This is the platform of a laboratory shaker, on which people set 2.3 kg of dishes anywhere. It needs at least 300 × 230 mm of flat area and tips 20° in every direction, 30 times a minute. From the centre of its underside, it rests on four 9 mm bosses with M4 threads at (±20.5, ±20.5) mm; a rubber gasket presses against it out to 39 mm. Rubber boots hang from four 14 mm hexagon stems with M3 threads, 88 mm out on both axes. A loose mat, 340 mm deep, 264 mm wide and 3 mm thick, lies on top and lifts out by hand. Bench space allows 165 mm to either side and 230 mm to the rear when moving. Buffer and 70% ethanol must run off. Someone will lean 100 N on it, 165 mm ahead of the centre, and it may not stay bent. 2,000 a year.

The leaning hand decides the sheet. It acts 165 − 20.5 = 144.5 mm ahead of the front bosses, which makes 14.5 N m. Over the full width, with 255 mm³ of section modulus, that is 57 MPa. But the load gathers at two bosses, where I expect 2.5 mm sheet to come close to yield; this is to be tested. Thicker sheet would help and add mass.

5052 aluminium is light, bends without cracking and stands up to buffer. It is laser-cut and then bent on a press brake.

Rims 13 mm high on all four sides make the tray about eight times as stiff lengthwise as the flat sheet. They stand 7.5 mm above the mat and keep it from sliding off. The floor between the bends is 340 × 264 mm, so the mat lies flat.

The corners are left open, with 5 mm gaps at floor level where liquid runs out. All eight screw holes are countersunk, so no head lifts the mat.

CAD program (FreeCAD, mm):

```python
"""Tray."""

import FreeCAD as App
import Part
from FreeCAD import Vector

TRAY_W, TRAY_L, TRAY_T, RIM, RIM_R, CORNER_GAP = 274, 350, 2.5, 13, 6, 0.3
TRAY_PCD = 58
SINKS = {3: (3.4, 6.8), 4: (5.3, 9)}
BOOT_R = 88
BOOTS = [Vector(-BOOT_R, 0, 0), Vector(0, -BOOT_R, 0), Vector(BOOT_R, 0, 0), Vector(0, BOOT_R, 0)]
Z = Vector(0, 0, 1)


def four(pcd):
    return [App.Rotation(Z, 45 + 90 * k).multVec(Vector(pcd / 2, 0, 0)) for k in range(4)]


def bent_edge(out, length):
    x, y = out / 2 - bend, length / 2 - bend
    centre = Vector(x, -y, bend)
    diagonal = Vector(1, 0, -1).normalize()
    outer = Part.Arc(Vector(x, -y, 0), centre + diagonal * bend, Vector(x + bend, -y, bend))
    inner = Part.Arc(Vector(x + TRAY_T, -y, bend), centre + diagonal * TRAY_T, Vector(x, -y, bend - TRAY_T))
    profile = Part.Wire([
        outer.toShape(),
        Part.makeLine(Vector(x + bend, -y, bend), Vector(x + TRAY_T, -y, bend)),
        inner.toShape(),
        Part.makeLine(Vector(x, -y, bend - TRAY_T), Vector(x, -y, 0)),
    ])
    return Part.Face(profile).extrude(Vector(0, 2 * y, 0))


def upright_rim(out, length):
    width = length - 2 * (TRAY_T + CORNER_GAP)
    rim = Part.makeBox(TRAY_T, width, RIM - bend, Vector(out / 2 - TRAY_T, -width / 2, bend))
    corners = [e for e in rim.Edges
               if abs(e.CenterOfMass.z - RIM) < 1e-4 and abs(e.Length - TRAY_T) < 1e-4]
    return rim.makeFillet(RIM_R, corners)


bend = 2 * TRAY_T
base_w, base_l = TRAY_W - 2 * bend, TRAY_L - 2 * bend
tray = Part.makeBox(base_w, base_l, TRAY_T, Vector(-base_w / 2, -base_l / 2, 0))
sides = []
for turn, out, length in ((0, TRAY_W, TRAY_L), (90, TRAY_L, TRAY_W), (180, TRAY_W, TRAY_L), (270, TRAY_L, TRAY_W)):
    for shape in (bent_edge(out, length), upright_rim(out, length)):
        sides.append(shape.rotated(Vector(0, 0, 0), Z, turn))
tray = tray.multiFuse(sides).removeSplitter()

for (hole, sink), places in ((SINKS[4], four(TRAY_PCD)), (SINKS[3], BOOTS)):
    for place in places:
        tray = tray.cut(Part.makeCylinder(hole / 2, TRAY_T, place))
        # 90 degree countersink: as deep as its radius
        tray = tray.cut(Part.makeCone(0, sink / 2, sink / 2, place + Vector(0, 0, TRAY_T - sink / 2)))

result = tray
Part.show(result)
```
